Three air muscles hang side by side behind the upper arm of an exoskeleton. Design what they hang from.

- It is fixed to a flat place at the back of an arm band, over a strap 1.5 mm thick, by two 3 mm rivets 24 mm apart on one level.
- Muscle axes: one midway between the rivets, one 47 mm to each side, all pointing down. The air fittings above them fix this spacing.
- Each muscle's end fitting has a 14.6 mm flange that bears from below and a pilot 10.8 mm across and 2.5 mm high. A 14 mm connector bears from above. Both need a flat seat.
- Pull: up to 110 N per muscle, all three at once.
- Keep the muscles close to the arm: nothing more than 30 mm behind the strap.
- Needed: 20 a year, for dry indoor use.

The job needs a flat seat across the pull and a flat leg against the strap: an angle with one bend. I cut it from 3 mm 5052 by laser and bend it on a brake. The sheet has to be thicker than the 2.5 mm pilot, or the fittings would not clamp it.

The muscle axes lie 14.5 mm from the strap. The bend is 7 mm deep, so a flange of 7.3 mm radius just clears it, and any closer it would ride on the curve. The 11 mm ports come within 2 mm of the bend and would distort in it, so they are drilled afterwards in a jig.

The shelf is 112 mm long and reaches 23.5 mm out, with rounded corners. Three muscles pull 330 N on a 13 mm lever; over the whole fold, with a modulus of 168 mm³, that is about 26 MPa. If only the middle 36 mm round the rivets carried it, it would be 79 MPa, still well below yield. The rivets sit 15.5 mm above the shelf's underside, on flat metal clear of the bend.

CAD program (FreeCAD, mm):

```python
"""Extensor bracket."""

import math

import FreeCAD as App
import Part
from FreeCAD import Vector

RIVET_3 = 3.2
BRACKET_T, BRACKET_R, BRACKET_OUT, BRACKET_UP, BRACKET_HOLE, BRACKET_RIVET = 3, 4, 14.5, 7, 11, 12
EXTENSOR_DROP = 15.5  # from a bracket's rivets to the underside of its shelf
TUBE_BEND = 24
COLLAR_OUT = 3
CROSS_ARM = 20
REAR_PITCH = CROSS_ARM + COLLAR_OUT + TUBE_BEND
TO_FRONT = App.Rotation(Vector(1, 0, 0), 90)


def drilled(solid, places, diameter, depth=12):
    """Holes along z of each place, through whatever lies within depth / 2 of it."""
    hole = Part.makeCylinder(diameter / 2, depth, Vector(0, 0, -depth / 2))
    return solid.cut([hole.transformed(place.toMatrix()) for place in places])


def angle_profile(x, reach, drop):
    """The bracket's bent strip in section, on the plane across x."""
    outer = BRACKET_R + BRACKET_T
    cy, cz = -outer, outer - drop  # centre of the bend

    def at(y, z):
        return Vector(x, y, z)

    def bend(radius):
        d = radius * math.sqrt(0.5)
        return Part.Arc(at(cy, cz - radius), at(cy + d, cz - d), at(cy + radius, cz)).toShape()

    return Part.Face(Part.Wire([
        Part.makeLine(at(-reach, -drop), at(cy, -drop)),
        bend(outer),
        Part.makeLine(at(0, cz), at(0, BRACKET_UP)),
        Part.makeLine(at(0, BRACKET_UP), at(-BRACKET_T, BRACKET_UP)),
        Part.makeLine(at(-BRACKET_T, BRACKET_UP), at(-BRACKET_T, cz)),
        bend(BRACKET_R),
        Part.makeLine(at(cy, BRACKET_T - drop), at(-reach, BRACKET_T - drop)),
        Part.makeLine(at(-reach, BRACKET_T - drop), at(-reach, -drop)),
    ]))


EXTENSOR_PORTS = (-REAR_PITCH, 0, REAR_PITCH)
ports = EXTENSOR_PORTS
leg_width = 36

reach, edge, drop = BRACKET_OUT + 9, 2 * (max(ports) + 9), EXTENSOR_DROP
width = max(edge, leg_width)
angle = angle_profile(-width / 2, reach, drop).extrude(Vector(width, 0, 0))

# front corners of the shelf
corners = [e for e in angle.Edges
           if abs(e.CenterOfMass.y + reach) < 0.01 and abs(abs(e.CenterOfMass.x) - width / 2) < 0.01]
angle = angle.makeFillet(8, corners)

# top corners of the leg
corners = [e for e in angle.Edges
           if abs(e.CenterOfMass.z - BRACKET_UP) < 0.01 and abs(abs(e.CenterOfMass.x) - width / 2) < 0.01]
angle = angle.makeFillet(4, corners)

port_places = [App.Placement(Vector(x, -BRACKET_OUT, -drop), App.Rotation()) for x in ports]
solid = drilled(angle, port_places, BRACKET_HOLE)

bracket_rivets = [App.Placement(Vector(x, -BRACKET_T, 0), TO_FRONT) for x in (-BRACKET_RIVET, BRACKET_RIVET)]
result = drilled(solid, bracket_rivets, RIVET_3)
Part.show(result)
```
